A drone's 610 g battery slides in forward and is held by a spring-loaded latch on each side. This is the right one; a thumb presses it down 4 mm to release. Datum: the latch's middle, x aft, z from the top of the battery's lid, y outward from the pocket's inner wall.

- The pocket is 33.2 mm long. Its floor is at z -15. The lid, 1.6 mm thick, covers the first 3 mm of y.
- A guide slot runs from x 3.3 to 7.7 and z -24 to 5.
- The keeper on the aircraft is 32.8 mm long inside, with its lower edge at z 7.8. The battery's skin limits y to 9.7.
- On the way in, a 15° ramp falls forward from z 11.2 to 7.5, and the latch must pass under it.
- A spring, 4.4 mm across and 11.5 mm long, stands on z -15.6 at x 0, y 4.8.
- Pull on the latch: 8 N aft. 250 a year.

A thumb rarely presses in the middle, and a wide, short slider jams when pushed at one end. So the body has 0.6 mm of play at each end, and a rib alone guides it: 4 mm wide, 29 mm long, with 0.2 mm on each side. Pressed down, 25 mm of it stay in the slot. At a friction of 0.3 it then slides freely with the push up to 25 / 0.6 = 42 mm from the rib, and the body's far end is 21.5 mm away.

The top is a finger saddle between two horns at z 10.5. The front horn is chamfered and rides down the ramp; with 4 mm of travel it passes 1 mm below the ramp's end. The rear horn has an upright face, which overlaps the keeper by 2.7 mm and has 1 mm of room to enter.

A step under the lid stops the latch upward, and a 4.9 mm blind hole holds the spring. A mould that opens along z would form that hole without a side core, but 250 a year would not repay even that, so I sinter the latch in PA12.

CAD program (CadQuery, mm):

```python
"""Latch right. A slider with a finger saddle; its front horn rides down the ramp, its rear horn catches.
y and z are the aircraft's: the brief's datum lies at y 48.4 and z 130."""

import cadquery as cq

LID_Z = (128.4, 130)
LATCH_WIDTH = 32
LATCH_Y = (48.7, 51.7, 58)
LATCH_Z = (119, 140.5)
LATCH_TRAVEL = 4
SADDLE_Z = 135
LATCH_RIB_X = (3.5, 7.5)
LATCH_RIB_Z = (106, 135)
HORN_CLEAR = 1
KEEPER_HALF = LATCH_WIDTH / 2 + 0.4
SPRING_Y = 53.2
SPRING_D = 4.4
SPRING_FITTED = 11.5
SPRING_Z = LATCH_Z[0] - LATCH_TRAVEL - 0.6 if False else LID_Z[0] - LATCH_TRAVEL - 0.6
SPRING_Z = LATCH_Z[0] - LATCH_TRAVEL - 0.6


def block(x, y, z):
    """A box between two x, two y and two z."""
    (x0, x1), (y0, y1), (z0, z1) = x, y, z
    return cq.Workplane("XY", origin=(x0, y0, z0)).box(x1 - x0, y1 - y0, z1 - z0, centered=False)


half, (low, high), catch = LATCH_WIDTH / 2, LATCH_Z, KEEPER_HALF - HORN_CLEAR

latch = (
    cq.Workplane("XZ", origin=(0, LATCH_Y[2], 0))
    .polyline([
        (half - 3, high), (catch, high), (catch, LID_Z[1]), (half, LID_Z[1]), (half, low),
        (-half, low), (-half, high - 1.5), (2 - half, high), (3 - half, high),
    ])
    .threePointArc((0, SADDLE_Z), (half - 3, high))
    .close()
    .extrude(LATCH_Y[2] - LATCH_Y[1])
    .union(block((-half, half), LATCH_Y[:2], (low, LID_Z[0])))
    .union(block(LATCH_RIB_X, LATCH_Y[:2], LATCH_RIB_Z))
)

spring_hole = (
    cq.Workplane("XY", origin=(0, SPRING_Y, low))
    .circle((SPRING_D + 0.5) / 2)
    .extrude(SPRING_Z + SPRING_FITTED - low)
)

result = latch.cut(spring_hole)
```
